Two 4.5 mm power leads run forward under a quadcopter's battery, and this piece keeps them off the hard edges of the roof plate and takes the tug when a crash throws the battery off. The plate, between z = 36 and 38.5 mm, has a slot 18 mm wide from y = 24 to its open tail at y = 81, with a rebate 1.1 wide and 1 deep along its upper edges; a video unit below reaches z = 31.5, and the battery's pad needs a flush surface above. Under the plate's tail the antenna holder's two sleeves, 7.8 mm across, stand round posts at y = 77, 13 mm to each side of the middle. Behind the battery, at y = 78, the leads turn upward 7.2 mm apart, and their plug, 16 x 8.2 mm, must pass up through the piece during assembly; 1,500 a year.

Leads chafe on a hard edge, so the liner is soft TPU, moulded, with two side slides for the groove that grips the plate. It slides into the slot from the tail with 0.15 mm of play a side, before the plate goes onto its posts. The antenna holder's sleeves then stand behind the ends of its lip, and it can't slide back out.

Its roof is 1 mm thick and lies flush in the rebate, and a 1.2 mm lip hooks under the plate, so it can't lift out. Roofing the slot leaves the leads 6 mm above the video unit; under the plate itself they would have 4.5, their own thickness.

At the rear the roof is open over 15.3 x 17 mm, and the plug passes edgewise. Behind the leads stands an upstand 3.2 mm thick. A cable tie at z = 49.5 binds them to it, and cheeks at both sides brace it, so a tug goes into the plate and not into the solder joints.

CAD program (build123d, mm):

```python
"""Lead grommet."""

import math
from functools import cache
from build123d import *

ARM_T = 6
SKID_H, BOTTOM_T, MIDDLE_T, TOP_T, BAY_H = 5.5, 2.5, 2, 2.5, 20
Z_ARM = SKID_H + BOTTOM_T
Z_MIDDLE = Z_ARM + ARM_T
Z_DECK = Z_MIDDLE + MIDDLE_T
Z_TOP = Z_DECK + BAY_H
Z_ROOF = Z_TOP + TOP_T
LEAD_IN = 0.5
DRAFT = 1
LEAST_DRAFT = 0.5
TAIL_POST = (13, 77)
POST_EAR = 4.2
SLOT_W, SLOT_FROM, SLOT_R, REBATE_W, REBATE_H = 18, 24, 3, 1.1, 1  # the battery leads lie in the top plate, in their grommet
SLEEVE_D = 7.8
XT_W = 16
XT_PINS = 7.2
LEAD_D = 4.5
LEAD_Y = 78
LINER_T, LINER_PLAY, LINER_LIP, UPSTAND_T, TIE_Z = 1.2, 0.15, 3, 3.2, 49.5
LARGE_TIE = (3.6, 1.2, 6.4, 6.2, 4.6)


def rounded(corners):
    """A polygon of (x, y, corner radius)."""
    area = sum(a[0] * b[1] - b[0] * a[1] for a, b in zip(corners, corners[1:] + corners[:1]))
    with BuildSketch() as shape:
        Polygon(*[c[:2] for c in corners[::1 if area > 0 else -1]], align=None)
        for x, y, r in corners:
            if r:
                fillet(shape.vertices().sort_by_distance((x, y, 0))[0], r)
    return shape.sketch


def left_and_right(half):
    return half + [(-x, y, r) for x, y, r in reversed(half) if x]


def lean(height, angle=DRAFT):
    """How far a drafted wall leans over that height."""
    return height * math.tan(math.radians(angle))


def lead_slot(more, end=TAIL_POST[1] + 3 * POST_EAR):
    """That much wider than the top plate's slot, which is open at the tail"""
    half = SLOT_W / 2 + more
    return rounded(left_and_right([(half, SLOT_FROM - more, SLOT_R + more), (half, end, 1.5)]))


def tied_bundle(front):
    """The two leads and the upstand behind them, from that y back."""
    half, back = (XT_PINS + LEAD_D) / 2, LEAD_Y + LEAD_D / 2 + UPSTAND_T
    return rounded(left_and_right([(half, front, LEAD_D / 2 if front < LEAD_Y else 0), (half, back, 1.2)]))


@cache
def make_lead_grommet():
    """A roofed channel that keeps the battery leads off the plate and takes their pull on an upstand. It slides into the slot from the tail, and the antenna holder shuts it in"""
    face, wall, ledge = LEAD_Y + LEAD_D / 2, SLOT_W / 2 - LINER_PLAY, Z_ROOF - REBATE_H
    back, roof_end, shoulder = face + UPSTAND_T, face - XT_W - 1, TIE_Z - LARGE_TIE[3] / 2
    with BuildPart() as cheeks:  # they brace the upstand
        with BuildSketch(Plane.XY.offset(Z_ROOF)):
            add(rounded(left_and_right([(wall, LEAD_Y - LEAD_D, 0), (wall, back, 1.5)])))
        extrude(amount=shoulder - Z_ROOF, taper=LEAST_DRAFT)
        with BuildSketch(Plane.YZ):
            Polygon((LEAD_Y - LEAD_D / 2, Z_ROOF), (back, Z_ROOF), (back, shoulder), (face, shoulder), align=None)
        extrude(amount=SLOT_W, both=True, mode=Mode.INTERSECT)
    with BuildPart() as grommet:
        with BuildSketch(Plane.XY.offset(Z_TOP - LINER_PLAY)):
            add(lead_slot(-LINER_PLAY, back))
        extrude(amount=TOP_T + LINER_PLAY)
        with BuildSketch(Plane.XY.offset(ledge)):  # roof, flush with the plate
            add(lead_slot(REBATE_W - LINER_PLAY, back))
        extrude(amount=REBATE_H)
        with BuildSketch(Plane.XY.offset(Z_TOP - LINER_PLAY)):  # lip under the plate, as far as the holder's sleeves
            add(lead_slot(LINER_LIP, TAIL_POST[1] - SLEEVE_D / 2))
        lip = extrude(amount=-LINER_T, mode=Mode.PRIVATE)
        add(lip.chamfer(LEAD_IN, None, lip.edges().group_by(Axis.Z)[-1].sort_by(Axis.Y)[:1]))
        add(cheeks.part)
        with BuildSketch(Plane.XY.offset(ledge)):  # the channel
            add(lead_slot(-LINER_PLAY - LINER_T, face))
        extrude(amount=-2 * TOP_T, mode=Mode.SUBTRACT)
        with BuildSketch(Plane.XY.offset(ledge)), Locations((0, (roof_end + face) / 2)):  # the plug passes here, edgewise
            RectangleRounded(2 * (wall - LINER_T), face - roof_end, 1.5)
        extrude(amount=TIE_Z - ledge, taper=-LEAST_DRAFT, mode=Mode.SUBTRACT)
        with BuildSketch(Plane.XY.offset(shoulder)):
            add(tied_bundle(face))
            offset(amount=-lean(shoulder - ledge, LEAST_DRAFT))
        extrude(amount=TIE_Z + LARGE_TIE[0] - shoulder, taper=LEAST_DRAFT)
    return grommet.part


result = make_lead_grommet()
```
